This board is the floor of a bathroom cabinet. It sits on a leg frame and everything above stands on it. 500 a year.

Datum: middle of the width; y runs back from the cabinet's front.
- End boards: inner faces at x = ±741.5. Each brings down up to 500 N.
- A 10 mm edge strip covers the front, y = 0 to 10. The back sheet's inner face is at y = 589.
- Upright boards 18 mm thick at x = 0 and ±325, y = 20 to 589: 400 N on the middle one, 275 N on the others.
- Posts 18 x 75 mm at x = ±370, from y = 20: 1,000 N on one.
- Frame members 20 mm wide below, centred on y = 40 and 555 and on x = ±658.
- M6 bolts rise 20 mm above the frame at x = ±185 and ±560 on the long members, and at y = 147.5 and 447.5 on the short ones.
- Humid room, occasional spills.

The posts stand almost over the front frame member, so their 1,000 N goes nearly straight down. The harder case is the ends, which overhang the frame by 73.5 mm. There 500 N gives 36,750 N mm over a section of 579 x 18 mm, or 1.2 MPa. Plywood 18 mm thick takes that easily, and it keeps its 579 mm depth in damp air, where a solid board would swell.

It is sawn from the sheet and bored in a jig. Uprights and posts are located by thirteen 8 mm dowels in holes 12 mm deep, which leaves 6 mm of wood below. Four more dowels enter each end, 29 mm deep at mid-thickness. Twelve 8 mm through holes take tee nuts from above, so the frame's bolts pull against steel and not against wood threads. Six pilot holes in the rear edge take the back's screws.

The model, in OpenSCAD:

```openscad
// Bottom.

$fn = 96;

T = 18;  // case plywood, rails and frames
THIN = 6;  // back, panels and drawer bottoms
DOWEL_D = 8;
DOWEL_L = 40;
DOWEL_IN = 11;  // its length in the face of a board
PILOT = 2.5;
PILOT_DEPTH = 15;
GAP = 3;
FRONT_W = 367;
COLUMN = FRONT_W + GAP;
HALF = 2 * COLUMN + GAP / 2;
CASE_D = 595;
BACK_Y = CASE_D - THIN;
LIP = 10;
BOTTOM_DOWELS = [42, 202, 394, 554];
PARTITION_DOWELS = [84, 276, 532];
POST_DOWELS = [40, 75];
PACKER_T = 27;
OUTER_X = COLUMN - T - PACKER_T;
BACK_SCREWS = [60, 375, 690];
LEG_X = 658;
LEG_Y = CASE_D / 2 - 40;
BOLT_X = [-560, -185, 185, 560];
BOLT_Y = [-150, 150];
NUT_HOLE = 8;
HANDS = [-1, 1];
eps = 0.01;

BOLT_SEATS = concat(
    [for (x = BOLT_X, hand = HANDS) [x, CASE_D / 2 + hand * LEG_Y]],
    [for (hand = HANDS, y = BOLT_Y) [hand * LEG_X, CASE_D / 2 + y]]
);
BACK_PILOTS = [for (hand = HANDS, x = BACK_SCREWS) hand * x];
TOP_DOWELS = concat(
    [for (x = [-OUTER_X, 0, OUTER_X], y = PARTITION_DOWELS) [x, y]],
    [for (hand = HANDS, y = POST_DOWELS) [hand * COLUMN, y]]
);

module end_dowels() {
    depth = DOWEL_L - DOWEL_IN + 1;
    for (y = BOTTOM_DOWELS)
        translate([HALF + eps, y, T / 2])
            rotate([0, -90, 0])
                cylinder(d = DOWEL_D, h = depth + eps);
}

module back_pilots() {
    for (x = BACK_PILOTS)
        translate([x, BACK_Y + eps, T / 2])
            rotate([90, 0, 0])
                cylinder(d = PILOT, h = PILOT_DEPTH + eps);
}

module top_dowels() {
    depth = DOWEL_IN + 1;
    for (p = TOP_DOWELS)
        translate([p.x, p.y, T - depth])
            cylinder(d = DOWEL_D, h = depth + eps);
}

module bolt_seats() {
    for (p = BOLT_SEATS)
        translate([p.x, p.y, -eps])
            cylinder(d = NUT_HOLE, h = T + 2 * eps);
}

module bottom() {
    difference() {
        translate([-HALF, LIP, 0])
            cube([2 * HALF, BACK_Y - LIP, T]);
        end_dowels();
        mirror([1, 0, 0]) end_dowels();
        top_dowels();
        bolt_seats();
        back_pilots();
    }
}

bottom();
```
